- Job: one common retainer, held by an M8 socket screw with a 13 mm head, for five places on an airship and its mast truck.
- Landing wheels (2): axle 38 mm, wheel bore 38.1 mm.
- Truck outrigger wheels (4): axle 45 mm, wheel bore 45.1 mm.
- Gear pinions (2): bore 28 mm, tooth roots on a 62 mm circle. The mating gear runs close to the roots.
- Gas valves (6): it carries a spring of 42 mm outside diameter and about 250 N, and stops against a 32 mm sleeve.
- Water tanks (12): it lies on a plywood floor. Four screws hold a 211 kg tank; if they had to carry all of it, about 520 N each.
- Outdoors, wet.
- 52 a year.

Five places could have five washers, but one size fits all of them if its diameter lies between the largest bore, 45.1 mm, and the pinion's 62 mm root circle. I take 50 mm. It overlaps the outrigger wheel by 2.4 mm all round, covers the 42 mm spring fully and stays 6 mm inside the tooth roots.

On plywood it spreads 520 N over 1,900 mm², or 0.27 MPa. The bare screw head would press with about 7.5 MPa.

The hole is 9 mm, the usual clearance for M8. The part is laser cut from 3 mm S355 sheet, which needs no tool for 52 pieces, and zinc plated against the wet.

CAD program (build123d, mm):

```python
"""End washer."""

from build123d import *

CLEAR = {3: 3.4, 4: 4.5, 5: 5.5, 6: 6.6, 8: 9, 10: 11, 12: 13.5, 16: 17.5, 20: 22}
CUT = Mode.SUBTRACT


def plate(sketch, thickness):
    """A flat piece, half of it on each side of the XY plane."""
    with BuildPart() as flat:
        extrude(sketch, amount=thickness / 2, both=True)
    return flat.part


def disc(outer, inner, thickness, *circles):
    """A round plate; each circle of holes is (count, circle's diameter, hole's diameter, first angle)."""
    with BuildSketch() as outline:
        Circle(outer / 2)
        Circle(inner / 2, mode=CUT)
        for count, across, d, first in circles:
            with PolarLocations(across / 2, count, first):
                Circle(d / 2, mode=CUT)
    return plate(outline.sketch, thickness)


WASHER_D = 50
WASHER_T = 3

result = disc(WASHER_D, CLEAR[8], WASHER_T)
```
